This plate is the base of a driverless stacker's chassis, 150 a year, and carries 1,080 kg of cast weights and a 170 kg battery, which M20 tie rods hold down at (±390, 462.5), (±330, -20) and (±330, 170), in mm from the steering axis with y to the rear. Walls stand along its edge with outer faces at x ±438 and y 670; at the nose a skirt runs at y -205 out to x ±240, then sweeps back 22° to corners of 100 mm radius, and a bumper hangs underneath on M8 screws at (±200, -165), (±412, 100) and (±412, 500). The steered wheel unit reaches down through the plate and needs 155 mm round the steering axis, both when it turns and when it is raised 20 mm, with its wheel straight ahead, and then shifted 35 mm to the nose for removal.

The plate has to give the walls one flat base, hold the ballast and let the wheel unit through. I cut it by laser from 20 mm S355, which welds well.

The thickness comes from the tie rods. Tapped straight into the plate, an M20 rod gets a full diameter of thread, so no nuts hang below in the ground clearance. The bumper's M8 threads are cut the same way.

The outline follows the outer faces of skirt and walls. The wheel opening is a plain circle of 370 mm. That leaves 30 mm round the unit, both when it turns and when it is moved forward to be lifted out, for which its wheel must stand straight ahead.

Edges that a hand can reach are broken by 0.3 mm. The screw holes are drilled and tapped in a jig, and the plate is coated with the finished weldment.

The part in build123d (millimetres):

```python
"""Floor."""

import math
from build123d import *

SIDES = (-1, 1)


def tan(angle):
    return math.tan(math.radians(angle))


def pairs(*points):
    """Each point on the left and on the right."""
    return [(s * p[0], *p[1:]) for s in SIDES for p in points]


EDGE_BREAK = 0.3                   # on cut edges that lie open to the hand
FLOOR_T = 20
BODY_X = 438
SKIRT_Y = -205
CREASE_X, CREASE_R, FACET, CORNER_R = 240, 70, 22, 100
CORNER_Y = SKIRT_Y + (BODY_X - CREASE_X) * tan(FACET)
WHEEL_WELL_D = 370
REAR_Y = 650
REAR_T = 20
MAIN_SLAB_Y = (281, 644)
MAIN_ROD_X = 390
NOSE_RODS = [(330, -20), (330, 170)]
MAIN_Y = sum(MAIN_SLAB_Y) / 2
CARRIER_SCREWS = pairs((200, -165), (412, 100), (412, 500))
MAIN_RODS, CORNER_RODS = pairs((MAIN_ROD_X, MAIN_Y)), pairs(*NOSE_RODS)


def outline(points, mode=Mode.ADD):
    """Adds a polygon to the open sketch; a third number rounds that corner."""
    with BuildSketch(mode=Mode.PRIVATE) as shape:
        turning = sum(a[0] * b[1] - a[1] * b[0] for a, b in zip(points, [*points[1:], points[0]]))
        Polygon(*[p[:2] for p in points][::1 if turning > 0 else -1], align=None)
        for x, y, radius in (p for p in points if len(p) > 2):
            fillet(shape.vertices().sort_by_distance((x, y))[0], radius)
    add(shape.sketch, mode=mode)


def symmetric(half):
    """A whole outline from its right half."""
    return [*half, *[(-p[0], *p[1:]) for p in half[::-1] if p[0]]]


def rounds(points, diameter, mode=Mode.SUBTRACT):
    with Locations(*points):
        Circle(diameter / 2, mode=mode)


def break_edges(faces, t):
    """Breaks both edges of the cuts among the faces of a plate that is t thick; small round holes are left."""
    spans = lambda edge: abs(edge.length - t) < 0.01
    small = lambda edge: edge.is_closed and edge.radius < t
    chamfer([e for face in faces if any(map(spans, face.edges())) for e in face.edges() if not spans(e) and not small(e)], EDGE_BREAK)


def nose_plan(inset, end):
    """The right half of the chassis in plan, from the nose back to y = end."""
    crease = CREASE_X - inset * tan(FACET / 2)
    corner = CORNER_Y + inset * tan((90 - FACET) / 2)
    return [(crease, SKIRT_Y + inset, CREASE_R + 10 - inset), (BODY_X - inset, corner, CORNER_R - inset), (BODY_X - inset, end)]


deburred = True

with BuildPart() as floor:
    with BuildSketch():
        outline(symmetric(nose_plan(0, REAR_Y + REAR_T)))
        Circle(WHEEL_WELL_D / 2, mode=Mode.SUBTRACT)
        rounds(MAIN_RODS + CORNER_RODS, 20)
        rounds(CARRIER_SCREWS, 8)
    extrude(amount=FLOOR_T)
    if deburred:
        break_edges(floor.faces(), FLOOR_T)

result = floor.part
```
